- Presses on the tip of an E27 bulb and feeds it 1 A.
- Datum: the rim of the socket's screw shell; depths from there, radii from the axis.
- Untouched, it stands 17 mm deep where it meets the bulb's tip, within 3.5 mm of the axis. A screwed-in bulb may push it to 18.5 mm, where a stop on the insulating block behind, 2.2 to 4.2 mm past the axis from the seat, halts it.
- Seat: a groove in that block, 21.9 mm deep and 6.2 mm wide, to one side of the axis, from 2.7 to 10.2 mm radius. A 2 mm rivet at 8.2 mm radius brings the current.
- The neutral screw shell has a floor at 20.1 to 20.5 mm depth. It is open over 15 mm diameter, and 11 mm wide out to 11.8 mm radius along the groove. Keep well clear of its edges.
- It must spring back after every bulb, beside the bulb's heat.
- 500,000 a year.

The part is a conductor and a spring at once, so I choose phosphor bronze strip, 0.2 mm thick, from a progressive die.

The foot, 6 mm wide, fills the groove and cannot turn round its single rivet. From a bend at 6.1 mm radius the leaf slopes across the axis, 4.7 mm towards the bulb, to a short flat nose at the 17 mm depth. It tapers from 6 mm to 2 mm. The bending moment falls towards the nose as well, so the leaf bends more evenly than a parallel strip.

I estimate 2.3 N when the bulb has pushed it the full 1.5 mm. At the root that gives 2.3 × 8.3 / (6 × 0.2² / 6) = about 480 MPa, which needs a hard spring temper. Force and set after heating are to be tested.

The foot ends at 10 mm radius, 1.8 mm short of the opening's end, with 2.5 mm free on each side.

The part in FreeCAD (millimetres):

```python
"""Centre contact. Tapered, so that it bends more evenly.

The origin lies on the socket's axis, 21.7 mm deep from the screw shell's rim, level with the foot's face towards the bulb.
x points to the rivet, z away from the bulb.
"""

import math

import FreeCAD as App
import Part
from FreeCAD import Vector

PLAY = 0.2
BLOCK_R = 15.45
LOWER_H = 12.8
FLOOR = 1.2
DECK = -9.6
RIVET_R = 8.2
RIVET_HOLE = 2.1
FOOT_W = 4
LEAF_BEND = 0.9
BRUSH_T = 0.25
PLATE_T = 0.8
E27_DEPTH = 17
SCREW_SHELL_H = 20.5
CONTACT_T = 0.2
CONTACT_W = 6
CONTACT_NOSE = 2
CONTACT_ROOT = 6.1
CONTACT_KNEE = -2.2
CONTACT_TIP = -3.2
GRIP = BRUSH_T + PLATE_T + FLOOR
CONTACT_Z = DECK + BRUSH_T - GRIP
CONTACT_DROP = CONTACT_Z + LOWER_H + SCREW_SHELL_H - E27_DEPTH
TOE = RIVET_R + FOOT_W / 2 - PLAY
CONTACT_HALF = [(TOE, CONTACT_W / 2, 2.2), (CONTACT_ROOT, CONTACT_W / 2, 1), (CONTACT_KNEE, CONTACT_NOSE / 2, 1), (CONTACT_TIP, CONTACT_NOSE / 2, 0.3)]
CONTACT_SIDE = [(CONTACT_TIP, -CONTACT_DROP), (CONTACT_KNEE, -CONTACT_DROP), (CONTACT_ROOT, 0), (TOE, 0)]

# The upper side of the sheet: its corners lie on the mitres of the two bends
MITRE = CONTACT_T * math.tan(math.atan2(CONTACT_DROP, CONTACT_ROOT - CONTACT_KNEE) / 2)
CONTACT_TOP = [
    (CONTACT_TIP, CONTACT_T - CONTACT_DROP),
    (CONTACT_KNEE - MITRE, CONTACT_T - CONTACT_DROP),
    (CONTACT_ROOT - MITRE, CONTACT_T),
    (TOE, CONTACT_T),
]


def mirrored(half):
    """Half an outline, and its image across y = 0."""
    return [*half, *((x, -y, r) for x, y, r in reversed(half))]


def prism(points, direction):
    """The closed polygon through the points, extruded."""
    return Part.Face(Part.makePolygon(points + points[:1])).extrude(direction)


def edge_at(shape, point):
    """The edge whose middle is nearest to the point."""
    return min(shape.Edges, key=lambda e: e.CenterOfMass.distanceToPoint(point))


# A bent strip, centred on y = 0
strip = prism(
    [Vector(x, -(CONTACT_W + 1) / 2, z) for x, z in CONTACT_SIDE + CONTACT_TOP[::-1]],
    Vector(0, CONTACT_W + 1, 0),
)
for (x, z), r in [
    (CONTACT_SIDE[1], LEAF_BEND),
    (CONTACT_TOP[1], LEAF_BEND - CONTACT_T),
    (CONTACT_SIDE[2], LEAF_BEND),
    (CONTACT_TOP[2], LEAF_BEND + CONTACT_T),
]:
    strip = strip.makeFillet(r, [edge_at(strip, Vector(x, 0, z))])

# The tapered outline, with its corners rounded in pairs
plan = prism(
    [Vector(x, y, -BLOCK_R) for x, y, _ in mirrored(CONTACT_HALF)],
    Vector(0, 0, 2 * BLOCK_R),
)
for x, y, r in CONTACT_HALF:
    plan = plan.makeFillet(r, [edge_at(plan, Vector(x, y, 0)), edge_at(plan, Vector(x, -y, 0))])

hole = Part.makeCylinder(RIVET_HOLE / 2, 3 * CONTACT_T, Vector(RIVET_R, 0, -CONTACT_T))
result = strip.common(plan).cut(hole)
Part.show(result)
```
